- Imitates the camera turret under the nose of a surveillance drone, on a 660 mm foam model: a round body with a smaller lens housing low at its front.
- It sits in a round pocket in the belly, 18.7 mm wide at the mouth, 18.5 mm at its flat floor and about 4.5 mm deep, and is glued there with a contact cement for polypropylene foam.
- It may hang up to 20 mm below the belly.
- It can be the first thing to touch in a steep nose-down landing on grass.
- It sits 163 mm ahead of the balance point, in an aircraft that tends to be tail-heavy.
- No moving parts, no optics.
- Yearly need: 50,000.

A forward position changes the usual rule on weight: about 1.1 g here is useful ballast. So I don't thin the wall to the limit. One millimetre of ABS all over fills easily and stands up to knocks on grass.

The main body is 18.5 mm across with nearly straight sides, rounding off at 18.5 mm below the rim. About 4.5 mm of that sits in the pocket and 14 mm shows. The sides widen slightly toward the rim, so the foam grips it there. The lens housing is a 9 mm lobe, set 3.5 mm forward and ending 2 mm lower than the body.

Both shapes are hollow and narrow downward all the way. The piece is therefore a simple cup: injection moulded, with a straight pull and no slide. It is parted and gated at the rim, and those marks vanish into the foam.

The part in CadQuery (millimetres):

```python
"""Chin dome."""

import math
import cadquery as cq

DRAFT = 1.0  # degrees; the body's sides take 0.6 degrees, the lobe's 2.6 degrees
WALL = 1.0
DOME_D = 18.5
DOME_TOP = 56.5
DOME_WAIST = 47
DOME_BOTTOM = 38
LOBE_D, LOBE_AHEAD, LOBE_BOTTOM = 9, 3.5, 36
SLOPE = math.tan(math.radians(DRAFT))


def make_chin_dome():
    def cup(x, radius, waist, bottom, top, draft):
        return (
            cq.Workplane("XZ", origin=(x, 0, 0))
            .moveTo(0, bottom - DOME_TOP)
            .bezier(
                [
                    (0.56 * radius, bottom - DOME_TOP),
                    (radius, waist - DOME_TOP - 0.56 * (waist - bottom)),
                    (radius, waist - DOME_TOP),
                ],
                includeCurrent=True,
            )
            .lineTo(radius + (top - waist) * SLOPE * draft, top - DOME_TOP)
            .lineTo(0, top - DOME_TOP)
            .close()
            .revolve(360, (0, 0, 0), (0, 1, 0))
        )

    def bowl(wall):
        r, lobe = DOME_D / 2 - wall, LOBE_D / 2 - wall
        body = cup(0, r, DOME_WAIST, DOME_BOTTOM + wall, DOME_TOP + wall, 0.6)
        return body.union(
            cup(LOBE_AHEAD, lobe, LOBE_BOTTOM + LOBE_D / 2, LOBE_BOTTOM + wall, DOME_WAIST + 1, 2.6)
        )

    return bowl(0).cut(bowl(WALL))  # its rim lies on z = 0


result = make_chin_dome()
```
